- Shields a safety scanner at the rear of a driverless truck from things that drop on it.
- Datum: the scanner's back (x = 0, outward), its middle, and its top (z = 0).
- Scanner: 60 mm deep and 60 wide. It scans through 270° just below its top, and nothing may hang into that view.
- Bracket: a 60 mm wide sheet of 3 mm S235 steel behind the scanner, its front face at x = 0. It hangs from the truck above the visor, and the scanner is screwed to it.
- The scanner leaves through an opening in the truck's skirt, together with bracket and visor. The opening is 68 mm wide and ends at z = 22.
- Knocks from above: allow 100 N at the front edge without touching the scanner.
- People walk close by. Indoor use; 300 a year.

Any side walls would cut into the 270° view, so the visor is a flat roof held only at its back. It is 60 mm deep, like the scanner, and 64 mm wide, which covers the body and leaves 2 mm on each side of the opening.

I cut it by laser from 6 mm S235 and weld its straight rear edge to the bracket. The two are then coated together and come out as one. The underside lies 3 mm above the scanner and the top at z = 9, well below the opening's upper edge.

With 100 N at the front edge, the plate sees 6,000 / 360 = 17 MPa at the joint, and itself bends by a few hundredths of a millimetre. The bracket's thinner sheet sees 6,000 / 90 = 67 MPa there, well under the 235 MPa at which it yields. It gives a little too, but the scanner hangs on the same sheet and tilts with the visor, so the gap between them stays. The front corners have an 8 mm radius, because they stand out of the truck where people pass.

The model, in build123d:

```python
"""Scanner visor. Here the scanner's back is at x = 702, and z = 0 is the visor's underside, 3 mm above the scanner."""

from build123d import *

SCANNER_X = 732
SCANNER_W = 60
VISOR_W = 64
VISOR_T = 6


def outline(*corners):
    """A sketch through corners (x, y) or (x, y, radius)."""
    with BuildSketch() as sketch:
        Polygon(*[c[:2] for c in corners], align=None)
        for c in corners:
            if len(c) > 2:
                fillet(sketch.vertices().sort_by_distance((*c[:2], 0))[0], c[2])
    return sketch.sketch


def both_sides(*corners):
    """The corners, then their mirror images about the x axis on the way back."""
    return [*corners, *[(c[0], -c[1], *c[2:]) for c in reversed(corners)]]


SCANNER_BACK = SCANNER_X - SCANNER_W / 2

with BuildPart() as visor:
    extrude(outline(*both_sides((SCANNER_BACK, VISOR_W / 2), (SCANNER_BACK + SCANNER_W, VISOR_W / 2, 8))), VISOR_T)

result = visor.part
```
